When the air cylinder of a small vertical slide is taken off for service, nothing holds the lower carriage on its rail, and it would spill its balls. Please add a catch at the bottom. The slide's body ends in a flat foot, z = 0, which is 20 mm wide and reaches from x 0 to 8; two M4 threads enter it from below at x 4, y ±5.5. The rail lies in front of it, from x 8 to 18, and ends 1 mm above the foot's underside. The carriage spans x 12 to 24 and y ±16, with a moving bar right in front of it, and in normal work comes down to 3 mm above z = 0, which must stay free. The catch carries 60 N, the slide with its payload lowered by hand. It must come off with simple tools to change a carriage. Make 12 a year.

A removable plate under the foot is enough, so I saw it from C45 flat bar and drill it. A lip milled on the body would do the same job, but the carriages could then not leave the rail downward.

The plate is 20 mm wide like the foot, and 22 mm long. It so reaches 10 mm under the carriage and stops 2 mm short of its front. Its upper face lies on the foot, which leaves the 3 mm of free travel without any adjustment. At 5 mm thick it bends little: 60 N at its front edge acts 18 mm in front of the screws, where the holes leave 11 mm of its width, so the stress is 1080 / 45.8 = 24 MPa, and C45 bears over 300. Two plain 4.5 mm holes take M4 screws from below, and two screws also keep the plate from turning. It is tumbled to remove the saw's burrs, and blackened.

CAD program (FreeCAD, mm):

```python
"""Rail stop. A piece of flat bar under the foot of the slide's body (the carrier), which catches the lower carriage 3 mm past the stroke.

The brief's x 0 and z 0, the foot's back and underside, lie at x -168 and z -130 here, and the rail lies toward -x."""

import FreeCAD as App
import Part
from FreeCAD import Vector

CLEARANCE = {3: 3.4, 4: 4.5, 5: 5.5, 6: 6.6, 8: 9, 10: 11, 12: 14}
RAIL_STOP_TAP = (4, 9)
LINK2_TIP = -168
CARRIER_FOOT = -130
CARRIER_FOOT_W = 20
RAIL_STOP_L, RAIL_STOP_T, RAIL_STOP_SCREW = 22, 5, (-172, 5.5)  # length, thickness, and the screws' x and y

RAIL_STOP_PLACES = [Vector(RAIL_STOP_SCREW[0], side * RAIL_STOP_SCREW[1], CARRIER_FOOT) for side in (-1, 1)]

stop = Part.makeBox(
    RAIL_STOP_L, CARRIER_FOOT_W, RAIL_STOP_T,
    Vector(LINK2_TIP - RAIL_STOP_L, -CARRIER_FOOT_W / 2, CARRIER_FOOT - RAIL_STOP_T),
)
holes = [
    Part.makeCylinder(CLEARANCE[RAIL_STOP_TAP[0]] / 2, RAIL_STOP_T, place, Vector(0, 0, -1))
    for place in RAIL_STOP_PLACES
]
stop = stop.cut(holes)

result = stop
Part.show(result)
```
